Oil leaves a laboratory vacuum pump through a hole low in the front of its oil box. This plug closes the hole, and the user takes it out at every oil change.
- It must turn with the fingers alone.
- The hole is horizontal, with a G1/4 thread in a boss 10 mm deep. Its flat seat is 23.8 mm across.
- A recess in the seat, 18 mm across and 1.35 mm deep, holds an O-ring of 13.2 × 1.8 mm.
- The seat lies in an arched hollow whose wall comes within 15 mm of the hole's axis. Nothing may stand more than 10 mm in front of the seat.
- Mineral oil at about 75 °C, at up to 0.5 bar gauge.
- 3,000 are needed a year.

This plug is moulded in PA6-GF30, which stands hot mineral oil and is stiff enough for a thread tightened by hand. Thread, head and grip come from one mould.

The head is 22.5 mm across and covers the 18 mm recess with 2.25 mm to spare all round. When it lands on the seat, the O-ring is squeezed from 1.8 to 1.35 mm, a quarter of its cord, however hard the user turns. The oil pushes outward with only 254 mm² × 0.05 MPa = 13 N.

A blade across the head gives finger and thumb something to turn. It tapers from 20 to 13 mm long and from 3.6 to 2.6 mm thick, so it leaves the mould easily. It ends 9 mm from the seat, inside the 10 mm allowed.

The threaded stem is 10 mm long and cored to about 7 mm. That leaves about 3 mm of wall out to the thread's crests; a solid 13 mm stem would sink as it cooled and spoil the thread.

The model, in CadQuery:

```python
"""Drain plug."""

import cadquery as cq

G14 = 13.16
DRAIN_BOSS = 10
DRAIN_D = 22.5

plug = (
    cq.Workplane("XZ")
    .polyline([
        (0, 0),
        (3.4, 0),
        (3.6, -DRAIN_BOSS),
        (G14 / 2, -DRAIN_BOSS),  # G1/4
        (G14 / 2, 0),
        (DRAIN_D / 2, 0),
        (DRAIN_D / 2, 3),
        (8, 3),  # dished inside a rim
        (6.5, 2.3),
        (0, 2.3),
    ])
    .close()
    .revolve(360, (0, 0), (0, 1))
    .faces(">Z")
    .edges(cq.selectors.RadiusNthSelector(-1))
    .fillet(0.8)
)

# finger grip
grip_foot = cq.Sketch().rect(3.6, DRAIN_D - 2.5).vertices().fillet(0.8)
grip_top = cq.Sketch().rect(2.6, 13).vertices().fillet(0.8)
grip = (
    cq.Workplane("XY", origin=(0, 0, 2))
    .placeSketch(grip_foot, grip_top.moved(cq.Location(cq.Vector(0, 0, 7))))
    .loft()
)

result = plug.union(grip)
```
